Hold a lamp on the outside of an underwater robot's bow frame, where hands will grab it with 100 N. The frame is a vertical plate with two M5 threads 20 mm apart, fore and aft; from their middle, the lamp's body is 50 mm high and 50 mm wide, its axis lies 38 mm out from the plate, and it has M4 threads in its top and bottom, 13 mm aft, at 28 and 48 mm out. A small set screw in the top and another in the bottom, 22 mm forward and 38 out, must stay in reach of a key. Salt water throughout; 20 pieces a year.

The lamp has threads above and below and the plate stands beside it, so a channel joins them with one piece: web on the plate, one leg over the lamp and one under. It is laser-cut from 4 mm 5052-H32, bent and anodised.

The legs are 50 mm apart inside, so the M4 screws draw them flat on the lamp without bending them. They are 56 mm long and leave 8 mm beyond the outer screws' centres. At 38 mm, 100 N makes 3.8 N m. If each leg takes half in bending, a section 40 wide and 4 thick sees 1,900 / 107 = 18 MPa.

The front edge of each leg slopes back from 20 mm out. A straight edge would run right beside the lamp's set screws and leave no room for the key. The lamp stands 9 mm off the web, so the M5 heads fit behind it.

CAD program (CadQuery, mm):

```python
"""Lamp bracket. Its web lies on the frame's plate at z = 0, with the middle of the two M5 threads at the origin.
The legs point to -Z, which is outward from the plate; X is up on the robot, and Y is aft."""

import cadquery as cq

SIDES = (1, -1)
HOOP_X = 94
CHEEK_T = 6
CHEEK_OUT = HOOP_X + CHEEK_T / 2
SHEET_T, BEND_R = 4, 4
LAMP = dict(width=50, height=50, length=50, corner=5, bore=36, depth=30, bezel_d=46, bezel_l=16)
LAMP_AT, LAMP_BRACKET_Y, LAMP_BRACKET_W, LAMP_BRACKET_L, LAMP_SCREWS, LAMP_SCREW_Y, LAMP_BOLTS = (135, -490, 327), -464, 40, 56, 20, -451, 20
METRIC = {3: (0.5, 2.5, 3.4, 6.5), 4: (0.7, 3.3, 4.5, 8), 5: (0.8, 4.2, 5.5, 9.5), 6: (1, 5, 6.6, 11),
          8: (1.25, 6.8, 9, 15), 10: (1.5, 8.5, 11, 18), 12: (1.5, 10.5, 13, 20), 16: (2, 14, 17, 26)}

width, half = LAMP["height"] + 2 * SHEET_T, LAMP_BRACKET_W / 2
side = cq.Workplane("YZ", origin=(-width / 2, 0, 0))

outside = (
    side.polyline([(-half, 0), (-half, -20), (0, -LAMP_BRACKET_L), (half, -LAMP_BRACKET_L), (half, 0)])
    .close()
    .extrude(width)
    .edges("|X and (not >Z)")
    .fillet(5)
    .edges("|Y and >Z")
    .fillet(BEND_R + SHEET_T)
)
inside = (
    cq.Workplane("XY")
    .box(width - 2 * SHEET_T, LAMP_BRACKET_W, LAMP_BRACKET_L, centered=(True, True, False))
    .translate((0, 0, -SHEET_T - LAMP_BRACKET_L))
    .edges("|Y and >Z")
    .fillet(BEND_R)
)
screws = (
    side.pushPoints([(LAMP_SCREW_Y - LAMP_BRACKET_Y, CHEEK_OUT - LAMP_AT[0] + s * LAMP_SCREWS / 2) for s in SIDES])
    .circle(METRIC[4][2] / 2)
    .extrude(width)
)
bolts = (
    cq.Workplane("XY")
    .pushPoints([(0, s * LAMP_BOLTS / 2) for s in SIDES])
    .circle(METRIC[5][2] / 2)
    .extrude(-SHEET_T)
)

result = outside.cut(inside).cut(screws).cut(bolts)
```
